Design the scraper that keeps dust and slag off a rail ahead of a wheel. The rail is a hardened, ground steel blade, 44 mm wide on top. The truck runs on it at up to 80 m/min, two shifts a day.

All sizes are from the inner face of the truck's end plate and the blade's top. Two M6 screws pass the end plate 22 mm up, 28 mm apart, centred on the blade. A clamp bar will press the scraper's root against the plate from 14 to 30 mm up. The wheel, 120 mm across, has its axle 90 mm behind the face and 60 mm up.

The edge must follow the blade without scoring it and press with 10 to 40 N. It has to keep contact as it wears. Four a machine, 400 a year.

The edge must be softer than the blade and still act as a spring. Spring-hard phosphor bronze does both in one piece, so no separate spring has to live in the dust. The strip is 0.6 mm thick, laser cut and folded twice.

The root stands against the end plate with two 6.6 mm holes. At 10 mm height the leaf turns and runs 25 mm toward the wheel, then turns down to the lip. That flat run is the spring: with the short free piece of the root it gives about 16 N for each millimetre of lift. With both folds square the lip would only touch the blade, and press with 0 N where at least 10 are needed. So the fold at the root is bent through 86.5 degrees, not 90, and the free lip hangs 1.5 mm below the blade's top. Clamped, the lip then presses with about 24 N, and stays above 10 N for the first 0.8 mm of wear.

The leaf is 60 mm wide and overhangs the blade by 8 mm on each side. It ends 31 mm short of the wheel at the height of the flat run.

The part in build123d (millimetres):

```python
"""Scraper, drawn free. Heights are from the blade's top; y runs from the truck end's inner face toward the wheel."""

import math
from build123d import *

BUFFER_H = 22
BUFFER_SCREWS = (-14, 14)
SCRAPER_W = 60
SCRAPER_T = 0.6
SCRAPER_REACH = 25
SCRAPER_KNEE = 10
SCRAPER_SET = 1.5  # the free lip hangs this far below the blade's top, so that it presses with about 24 N
SCRAPER_BAR = (16, 6)
CLEAR = {3: 3.4, 4: 4.5, 5: 5.5, 6: 6.6, 8: 9, 10: 11, 12: 13.5}
UP = (0, 0, 1)
FRONT = (0, -1, 0)
CUT = Mode.SUBTRACT
UNDER = (Align.CENTER, Align.CENTER, Align.MAX)


def seat(spot, way=UP):
    """A place on a face whose outward normal is way."""
    return Plane(origin=spot, z_dir=way).location


def drill(d, spots, way, depth):
    with Locations(*[seat(spot, way) for spot in spots]):
        Cylinder(d / 2, depth, align=UNDER, mode=CUT)


def folded(plane, line, thickness, radius):
    """The section of a bent sheet whose middle follows line; radius is the inside of its bends."""
    points = [Vector(*point) for point in line]
    runs = [(b - a).normalized() for a, b in zip(points, points[1:])]
    lefts = [Vector(-run.Y, run.X) * thickness / 2 for run in runs]
    shifts = [lefts[0], *[(a + b) / (1 + a.normalized().dot(b.normalized())) for a, b in zip(lefts, lefts[1:])], lefts[-1]]
    with BuildSketch(plane, mode=Mode.PRIVATE) as section:
        corners = [p + s for p, s in zip(points, shifts)] + [p - s for p, s in zip(points, shifts)][::-1]
        Polygon(*[(corner.X, corner.Y) for corner in corners], align=None)
        for point, shift, before, after in zip(points[1:], shifts[1:], runs, runs[1:]):
            inward = shift * math.copysign(1, before.cross(after).Z)
            fillet(section.vertices().sort_by_distance(point + inward)[0], radius)
            fillet(section.vertices().sort_by_distance(point - inward)[0], radius + thickness)
    return section.sketch


half, top = SCRAPER_T / 2, BUFFER_H + SCRAPER_BAR[0] / 2
lean = SCRAPER_KNEE * SCRAPER_SET / (SCRAPER_REACH - half)  # of the free lip: its own fold is square, the root's is 86.5 degrees
with BuildPart() as leaf:
    extrude(folded(Plane.YZ, [(half, top), (half, SCRAPER_KNEE), (SCRAPER_REACH, SCRAPER_KNEE - SCRAPER_SET), (SCRAPER_REACH - lean, -SCRAPER_SET)], SCRAPER_T, 2 * SCRAPER_T), SCRAPER_W / 2, both=True)
    drill(CLEAR[6], [(x, 0, BUFFER_H) for x in BUFFER_SCREWS], FRONT, SCRAPER_T)

result = leaf.part
```
